- Plain bearing at the front pivot of a pipe cutting carriage. A gearbox swings inside it and a tension arm swings on its outside.
- Datum: the inner face of the side plate.
- Side plate: 8 mm thick outward from the datum, steel, bore 54 mm. The bearing stays fixed in it.
- Tension arm: steel, bore 56 mm, from 0.15 to 8.15 mm inboard.
- Gearbox trunnion: steel, 47.87 mm in diameter, from a shoulder 9 mm inboard to the plate's outer face.
- Loads: up to 7 kN from the arm and 4 kN from the trunnion.
- Motion: the trunnion turns through 38 degrees and the arm through 15, slowly and seldom.
- Grit and rain; grease at assembly only.
- 400 a year.

Two slow joints share one centre, so one stepped bush serves both. Phosphor bronze runs on steel with little grease, and the part is plain turning.

The outer end is 54.08 mm, a press fit in the plate's 54 mm bore. The inboard end is 55.9 mm, which leaves the arm 0.1 mm of play. The step between them is a 0.9 mm shoulder that stops the bush against the plate when it is pressed in.

Pressing closes the bore by about 0.08 mm within the plate. I therefore turn it to 48.00 mm, so that it ends near 47.92 and leaves the trunnion 0.05 mm.

The arm's 7 kN on 56 × 8 mm gives 16 MPa, low for bronze at this speed. The bush is 16.9 mm long and stops 0.1 mm short of the trunnion's shoulder, so it can't bind there. Chamfers of 0.4 mm lead it in.

The model, in build123d:

```python
"""Pivot bush. z runs outward from the middle of the carriage; the datum, the side plate's inner face, is at z = 99."""

from build123d import *

EDGE = 0.5
PLATE_T, PLATE_IN = 8, 99
PLATE_OUT = PLATE_IN + PLATE_T
HUB_FACE_Y = 90
TRUNNION_D = 48
BUSH_ARM_D, BUSH_PLATE_D, BUSH_PRESS = 56, 54, 0.08  # pressing closes the bore by as much


def stepped(start, outside, inside=(), edge=EDGE, blends=()):
    """Half section of a turned piece. Each step is (diameter, end) or, for a cone, (diameter, end, diameter there).
    Each blend (diameter, station, radius) rounds a corner; the other outer corners are chamfered."""
    def trace(steps):
        points, z = [], start
        for d, end, *cone in steps:
            points += [Vector(d / 2, z), Vector((cone or [d])[0] / 2, end)]
            z = end
        return points

    ring = trace(outside) + trace(inside or [(0, outside[-1][1])])[::-1]
    ring = [p for k, p in enumerate(ring) if (p - ring[k - 1]).length > 1e-6]
    corners, radii = [], [(Vector(d / 2, z), r) for d, z, r in blends]
    for k, p in enumerate(ring):
        before, after = p - ring[k - 1], ring[(k + 1) % len(ring)] - p
        square = before.normalized().cross(after.normalized()).Z > 0.999 and all(p != corner for corner, _ in radii)
        if edge and square and p.X > 0 and min(before.length, after.length) > 1.9 * edge:
            corners += [p - before.normalized() * edge, p + after.normalized() * edge]
        else:
            corners.append(p)
    corners = [p for k, p in enumerate(corners) if (p - corners[k - 1]).length > 1e-6]
    with BuildSketch(Plane.XZ) as section:
        Polygon(*[(p.X, p.Y) for p in corners], align=None)
        for corner, r in radii:
            fillet(section.vertices().sort_by_distance(corner)[0], r)
    return section.sketch


with BuildPart() as bush:
    revolve(stepped(HUB_FACE_Y + 0.1, [(BUSH_ARM_D - 0.1, PLATE_IN), (BUSH_PLATE_D + BUSH_PRESS, PLATE_OUT)], [(TRUNNION_D, PLATE_OUT)], edge=0.4), Axis.Z)

result = bush.part
```
